The battery door at the back of the patrol robot lies flush in its opening, so it needs something behind it to rest on. Design the piece for one side; the other side uses it turned round.

Take the door's centre as datum. The opening in the 3 mm ABS skirt is 201 wide and 102 high; the door is 200 x 101 and also 3 thick. Its screws are M4, at 91 to the side and 35 above and below. Behind each screw a boss with a 16 mm face will be bonded to your part.

The battery and its tray pass within 78 of the centre. Behind the wall there is free height of 50 above and below it. Someone may lean on the door with 150 N. Two per robot, 200 a year.

Skirt and door are both 3 mm thick, so a flat piece bonded to the back of the skirt puts the door flush without any step. I cut it by laser from 3 mm ABS, the skirt's own material, which takes the same adhesive and needs no tool.

It is 30 wide and 96 high, centred 97 from the door's middle. It then reaches from 82 to 112: clear of the tray at 78, with 18 under the door and 11.5 behind the skirt. That bond is about 1,100 mm². Half of the 150 N leaning load makes 0.07 MPa on average. But the door presses beside the bond, and so peels it. Taken at the strip's inner edge, 24 from the bond's middle, the 75 N adds 0.86 MPa, so the bond's edge sees about 0.9 MPa. A structural adhesive for ABS holds several times that.

The two 4.5 holes are 70 apart and sit 6 off the strip's centreline, toward the door. The 16 mm bosses round them then lie fully on the strip. Corners are R4. The strip is symmetrical top to bottom, so the same piece serves the other side.

CAD program (OpenSCAD, mm):

```openscad
// Door strip. Bonded behind each side of the doorway.
//
// The origin is the middle of the strip's inner face: the door's centre lies at x = -97, y is up, and z points out of the robot.

$fn = 96;

WALL = 3;  // formed ABS
DOOR = [200, 101];
DOOR_SCREWS = [182, 70];
DOOR_STRIP = [30, 96];
CORNER_R = 4;
CLEARANCE = 4.5;  // M4
eps = 0.01;

DOOR_STRIP_Y = DOOR[0] / 2 - 3;
screws = [for (j = [-1, 1]) [DOOR_SCREWS[0] / 2 - DOOR_STRIP_Y, j * DOOR_SCREWS[1] / 2]];

module rounded_rectangle(size, radius) {
    offset(r = radius)
        square([size[0] - 2 * radius, size[1] - 2 * radius], center = true);
}

// Round holes from a face inward.
module holes(places, d, depth) {
    for (p = places)
        translate([p[0], p[1], -eps])
            cylinder(d = d, h = depth + 2 * eps);
}

difference() {
    linear_extrude(height = WALL)
        rounded_rectangle(DOOR_STRIP, CORNER_R);
    holes(screws, CLEARANCE, WALL);
}
```
